The upper half of a two-button switch unit at 250 V. It guides the contact carriers and shuts them in; 40,000 a year. Datum: centre of the cover's top face, z upward.

- Case bosses above, with ST2.9 screws through the unit at (0, ±14).
- Base below: 59.5 x 35 mm, its face at z −20. Two 2.4 mm pegs at (16, 13.5) and (−16, −13.5) hold the cover.
- Terminal collars, 4.6 mm wide and 1.4 mm high, rise from the base at (±23.5, 13.5), (±23.5, −13.5) and (8.5, −13.5).
- Two pushers, plates 23.4 x 4.4 mm centred at x ±16, tops at z −2, move down 6 mm. Each carries crosswise bars 5.4 mm wide: one 11 mm long at its centre and one 15.8 mm long 7.5 mm to either side.
- Button plungers, 10.4 mm over their barbs, follow the pushers down to z −8.

Return springs push each pusher up with 2 N.

Live parts at 250 V call for a flame-retardant grade, and glass-filled nylon holds the slots true.

A flat brim, 1.8 mm thick, covers the base and traps its conductors. It has 4.9 mm holes for the terminal collars and 2.65 mm holes for the pegs, which are staked over. Two chambers rise from it to z 0 with 1.6 mm walls. They are 16.6 mm wide inside, 0.4 mm clear at each end of a 15.8 mm bar.

Two ribs, 1.5 mm thick, divide each chamber into three bays. They part the poles, and a slot through them guides the pusher below the plunger's relief. Draft widens the slot from 4.7 mm at the roof to 4.85 mm at z −9 and 5.08 mm at the base, so the pusher has 0.22 to 0.34 mm a side where it is guided.

The roof is 2 mm thick with a 12 mm hole for the plunger. The pusher is longer than the hole, so the roof keeps it in before the button is fitted. A round relief in the ribs goes down to z −9, 1 mm beyond the plunger's lowest point.

The part in build123d (millimetres):

```python
"""Switch cover."""

from contextlib import contextmanager
from build123d import *

DRAFT = 0.6
PLAY = 0.15
PITCH = 32
STROKE = 6
PLUNGER_R = 4.5
BARB_H = 2
BLOCK_L = 59.5
BLOCK_W = 35
BLOCK_WALL = 1.6
CHAMBER_W = 16.6
DECK = -20
BRIM = 1.8
BLOCK_SCREWS = [(0, 14), (0, -14)]
PEGS = [(16, 13.5), (-16, -13.5)]
PEG_D = 2.4
RELIEF_R, RELIEF_Z = PLUNGER_R + 0.8, -BARB_H - STROKE - 1
PUSHER_L = 23.4
PUSHER_T = 4.4
POLE = 7.5
STRIP = 1.6
SCREW_Y = 13.5
SLOW_X, FAST_X = PITCH / 2 + POLE, PITCH / 2 - POLE
TERMINAL = (0,), (0,)
FAST_RAIL = (-FAST_X, FAST_X), (-FAST_X,)
COMMON_RAIL = (-SLOW_X, -FAST_X, FAST_X, SLOW_X), (-SLOW_X, SLOW_X)
CUT = Mode.SUBTRACT
HALF_TURN = Rot(0, 0, 180)


@contextmanager
def drafted(z0, z1, mode=Mode.ADD, angle=DRAFT, plane=Plane.XY):
    """A sketch at height z0, extruded to z1 and narrowing on the way by the draft angle."""
    base = plane.offset(z0)
    with BuildSketch(base) as sketch:
        yield sketch
    solids = [Solid.extrude(face, base.z_dir * (z1 - z0)) for face in sketch.sketch.faces()]
    if angle:
        solids = [s.draft(s.faces().filter_by(base, reverse=True), base, angle if z1 > z0 else -angle) for s in solids]
    add(solids, mode=mode)


def circles(d, *places):
    with Locations(*places):
        Circle(d / 2)


PAIR_STRIPS = [(Pos(), COMMON_RAIL), (HALF_TURN, FAST_RAIL), (Pos(-SLOW_X, 0) * HALF_TURN, TERMINAL), (Pos(SLOW_X, 0) * HALF_TURN, TERMINAL)]


def screw_places(strips):
    return [place * Pos(x, SCREW_Y) for place, (_, screws) in strips for x in screws]


def cover_holes(strips, deck, pegs, screws):
    with drafted(deck, 0, CUT, 0):
        circles(3 + STRIP + 2 * PLAY, *screw_places(strips))
        circles(PEG_D + 0.25, *pegs)
    with drafted(0, deck, CUT, -DRAFT):
        circles(3.2, *screws)


chambers = (PITCH / 2, 0), (-PITCH / 2, 0)
with BuildPart() as p:
    with drafted(DECK, DECK + BRIM):
        RectangleRounded(BLOCK_L, BLOCK_W, 1)
    with drafted(0, DECK + BRIM, angle=-DRAFT):
        with Locations(*chambers):
            RectangleRounded(PUSHER_L + 2 * (BLOCK_WALL + PLAY), CHAMBER_W + 2 * BLOCK_WALL, 1.5)
        circles(6.2, *BLOCK_SCREWS)
    with drafted(-BARB_H, DECK, CUT, -DRAFT), Locations(*chambers):
        Rectangle(PUSHER_L + 2 * PLAY, CHAMBER_W)
        with GridLocations(POLE, 0, 2, 1):  # ribs guide the pusher and part the poles
            Rectangle(1.5, CHAMBER_W, mode=CUT)
        Rectangle(PUSHER_L + 2 * PLAY, PUSHER_T + 2 * PLAY)
    with drafted(0, -BARB_H, CUT):
        circles(12, *chambers)
    with drafted(-BARB_H, RELIEF_Z, CUT), Locations(*chambers):  # room for the plunger
        Circle(RELIEF_R)
    cover_holes(PAIR_STRIPS, DECK, PEGS, BLOCK_SCREWS)

result = p.part
```
